- Covers a 6 W computer on the deck of a walking robot and holds its board down.
- Datum: computer's centre on the deck, x left, y rear, mm.
- Four M3 posts at (±37.5, ±33.5) carry the board, whose top is at z = 8.6.
- A metal wall, 1.5 thick and 18 high, closes front and right, with outside faces at y = −41 and x = −45. It ends at x = −35 on the rear and y = −31 on the left, and needs the lid to hold it down. Its front edge dips 7, from 62 wide to 50.
- The rear is otherwise open. The left side must stay open from y = −31 to 31 for plugs.
- A blower, top at z = 15.6, takes air from above and sends 0.5 l/s forward through fins that end at y = −36.
- Five a year.

The lid has to clamp the board, trap the wall, close the rear and let the warm air out. One nylon powder print in PA12 does all four, and its slots and posts need no tool.

Four posts, 7 mm across, reach 9.4 mm down to the board, so the lid's screws clamp board and lid together. The top is 2 mm thick with its underside at z = 18, resting on the wall and 2.4 mm above the blower's inlet. A lip 2 mm deep, with 0.3 mm of play, keeps the wall in place.

At the front a block fills the wall's dip. Eleven slots, 1.6 mm wide, cut through it and 8 mm back into the top, right in front of the fins. At 0.5 l/s the air warms by only 6 / (0.0006 × 1000) = 10 K. The ribs between the slots have rounded noses.

A skirt closes the rear and turns 10 mm round the left corner, then leaves the ports free. The lid is printed top face down.

The model, in CadQuery:

```python
"""Computer lid. Drawn at its height over the deck. Its grille fills the dip in the wall, and its posts hold the board down."""

import cadquery as cq

LEAD_IN = 0.3
SHEET_T = 1.52
BOARD_POST_H = 7
CASE_L, CASE_W, CASE_H, CASE_R, CASE_RETURN = 90, 82, 18, 3, 10
CASE_HOLES = [(sx * 37.5, sy * 33.5) for sx in (1, -1) for sy in (1, -1)]
VENT_PITCH = 4.5
VENT_W = 1.6
DIP_TOP, DIP_BOTTOM, DIP_H = 62, 50, 7
LID_T, LID_EDGE = 2, 0.8
LID_PLAY, LID_LIP, LID_WALL, LID_POST, LID_HOLE = 0.3, 2, 1.5, 7, 3.4
GRILLE_DEPTH, GRILLE_SLOTS, GRILLE_R = 8, 11, 3
BOARD_T = 1.6
BOARD_TOP = BOARD_POST_H + BOARD_T
DIP = [(-DIP_TOP / 2, CASE_H), (-DIP_BOTTOM / 2, CASE_H - DIP_H), (DIP_BOTTOM / 2, CASE_H - DIP_H), (DIP_TOP / 2, CASE_H)]


def rounded_block(length, width, height, radius, z=0):
    """A block with rounded upright edges, standing at height z."""
    return (
        cq.Workplane("XY", origin=(0, 0, z))
        .box(length, width, height, centered=(True, True, False))
        .edges("|Z")
        .fillet(radius)
    )


inside = (CASE_L - 2 * (SHEET_T + LID_PLAY), CASE_W - 2 * (SHEET_T + LID_PLAY))
lid = rounded_block(CASE_L, CASE_W, LID_T, CASE_R + SHEET_T, CASE_H).faces(">Z").edges().chamfer(LID_EDGE)

# locating lip
lip = (
    rounded_block(*inside, LID_LIP, CASE_R, CASE_H - LID_LIP)
    .faces("<Z")
    .edges()
    .chamfer(LEAD_IN)
    .cut(
        rounded_block(
            inside[0] - 2 * LID_WALL, inside[1] - 2 * LID_WALL, LID_LIP, CASE_R - LID_WALL, CASE_H - LID_LIP
        )
    )
)
lid = lid.union(lip)

grille = (
    cq.Workplane("XZ", origin=(0, -CASE_W / 2, 0))
    .polyline([(x * (1 - 2 * LID_PLAY / DIP_BOTTOM), min(z + LID_PLAY, CASE_H)) for x, z in DIP])
    .close()
    .extrude(-GRILLE_DEPTH / 2)
)
lid = lid.union(grille)

# the ribs' round noses
noses = (
    cq.Workplane("YZ", origin=(0, -CASE_W / 2, CASE_H + LID_T))
    .rect(2 * GRILLE_R, 2 * GRILLE_R)
    .extrude(DIP_BOTTOM / 2, both=True)
    .cut(
        cq.Workplane("YZ", origin=(0, GRILLE_R - CASE_W / 2, CASE_H + LID_T - GRILLE_R))
        .circle(GRILLE_R)
        .extrude(DIP_BOTTOM / 2, both=True)
    )
)
lid = lid.cut(noses)

slots = (
    cq.Workplane("XY", origin=(0, -CASE_W / 2, CASE_H + LID_T))
    .rarray(VENT_PITCH, 1, GRILLE_SLOTS, 1)
    .rect(VENT_W, 2 * GRILLE_DEPTH)
    .extrude(-DIP_H)
)
lid = lid.cut(slots)

# rear skirt
skirt = (
    rounded_block(CASE_L, CASE_W, CASE_H, CASE_R + SHEET_T)
    .cut(rounded_block(CASE_L - 2 * SHEET_T, CASE_W - 2 * SHEET_T, CASE_H, CASE_R))
    .intersect(
        cq.Workplane("XY", origin=(CASE_RETURN + LID_PLAY - CASE_L / 2, CASE_W / 2 - CASE_RETURN, 0))
        .box(CASE_L, CASE_W, CASE_H, centered=False)
    )
)
lid = lid.union(skirt)

posts = (
    cq.Workplane("XY", origin=(0, 0, CASE_H))
    .pushPoints(CASE_HOLES)
    .circle(LID_POST / 2)
    .extrude(BOARD_TOP - CASE_H)
)
holes = cq.Workplane("XY").pushPoints(CASE_HOLES).circle(LID_HOLE / 2).extrude(2 * CASE_H)
lid = lid.union(posts).cut(holes)

result = lid
```
